- Closes the upper half of a rack power unit's front and holds its breakers.
- Datum: x forward from the case's rear face, y from the centre line, z up from its underside. The panel's inner face lies at x 310.
- Seven snap-in load breakers, bodies 16 wide x 33 high, centred at z 63.5 and y -60 to 60 in steps of 20.
- Two fixed breakers show their noses at z 63.5: 45 x 35 at y -145, 45 x 27 at y 145.
- Case flanges with M3 threads: y ±212.5, z 51 and 77. Deck brackets with M3 threads: y ±82, z 51.
- A deck ledge ends at x 309.6, with its top at z 44.
- The cover lies on top at z 86.8, with M3 screws at x 298, y ±66 and ±198.
- Plug-in units pass below, up to z 42.8.
- A 100 N push on any load breaker; a protective earth connection.
- Yearly need: 2,000.

Nine openings in a strip under 44 mm high leave little metal, so the edges have to do the work. The panel is 1.2 mm DC01, punched, bent once and powder coated.

- Load-breaker windows are 16.5 x 33.5 mm, 0.5 mm over the bodies. At 20 mm pitch this leaves webs of 3.5 mm.
- The top edge turns back into a 21 mm flange. It stiffens the panel above the windows and carries four tapped collars for the cover.
- The lower edge is at z 43.2, clear of the plug-in units. It overlaps the deck's ledge by 0.8 mm, so a pushed panel comes to rest on the ledge after 0.4 mm.
- Six countersunk M3 holes fix it to case and deck; the heads lie flush.
- The two fixed breakers get 1 mm of play across the nose, because the panel doesn't locate them.
- A 5 mm hole in the flange takes a clinched earth stud.

The part in OpenSCAD (millimetres):

```openscad
// Front panel.

$fn = 96;

DEPTH = 310;
WIDTH = 440;
HEIGHT = 88;
T = 1.2;
SIDE = WIDTH / 2;
TOP = HEIGHT - T;
FRONT = DEPTH + T;
RELIEF = 1.5;
TOP_FLANGE = 21;
CORNER_Y = 212.5;  // screws in the side walls' flanges
// small-head M3 countersink, and the height of a tapped collar
SINK_D = 5;
SINK_HOLE = 3.3;
COLLAR = 1.2;
UPPER_Z = 63.5;  // middle of the breakers
NECK_H = 33;
SNAP_PLAY = 0.5;
DECK_Z = 42.8;
HANGER_Y = 82;
BACKING_GAP = 0.4;
STUD_D = 5;
FRONT_STUD = [298, -86];
MCB_Y = 145;
MCB_NOSE = 45;
MAINS_MCB = 35;
BATTERY_MCB = 27;
BREAKER_Y = [for (k = [-3:3]) 20 * k];
BREAKER_W = 16;

COVER_FRONT_SEATS = [for (y = [-198, -66, 66, 198]) [298, y]];
FRONT_SEATS = [for (y = [-CORNER_Y, CORNER_Y], z = [51, 77]) [y, z]];
HANGER_SEATS = [for (y = [-HANGER_Y, HANGER_Y]) [y, 51]];

half = SIDE - RELIEF;
bottom = DECK_Z + BACKING_GAP;
eps = 0.01;

module window(y, z, width, height) {
    translate([FRONT, y, z])
        cube([4 * T, width + SNAP_PLAY, height + SNAP_PLAY], center = true);
}

module countersunk_hole(y, z) {
    translate([FRONT, y, z])
        rotate([0, -90, 0])
            translate([0, 0, -eps]) {
                cylinder(h = 2 * T, d = SINK_HOLE);
                cylinder(h = SINK_D / 2 + eps, r1 = SINK_D / 2 + eps, r2 = 0);
            }
}

// Hole down from the top face
module top_hole(p, d, depth) {
    translate([p[0], p[1], TOP - depth - eps])
        cylinder(h = depth + 2 * eps, d = d);
}

function bend(r, angles) =
    [for (a = angles) [FRONT - 2 * T + r * cos(a), TOP - 2 * T + r * sin(a)]];

// Bent sheet: front wall and top flange
module sheet() {
    step = 360 / $fn;
    rotate([90, 0, 0])
        linear_extrude(height = 2 * half, center = true)
            polygon(concat(
                [[FRONT, bottom]],
                bend(2 * T, [0:step:90]),
                [[FRONT - TOP_FLANGE, TOP], [FRONT - TOP_FLANGE, TOP - T]],
                bend(T, [90:-step:0]),
                [[FRONT - T, bottom]]
            ));
}

// Extruded collars, tapped M3, in the sheet that lies behind the one in which the screw is sunk
module collars() {
    for (p = COVER_FRONT_SEATS)
        translate([p[0], p[1], TOP - T - COLLAR])
            cylinder(h = COLLAR + T / 2, d = 3 + T);
}

module panel() {
    difference() {
        union() {
            sheet();
            collars();
        }

        for (p = concat(FRONT_SEATS, HANGER_SEATS))
            countersunk_hole(p[0], p[1]);

        for (p = COVER_FRONT_SEATS)
            top_hole(p, 3, T + COLLAR);

        top_hole(FRONT_STUD, STUD_D, T);

        window(-MCB_Y, UPPER_Z, MCB_NOSE + SNAP_PLAY, MAINS_MCB);
        window(MCB_Y, UPPER_Z, MCB_NOSE + SNAP_PLAY, BATTERY_MCB);
        for (y = BREAKER_Y)
            window(y, UPPER_Z, BREAKER_W, NECK_H);
    }
}

panel();
```
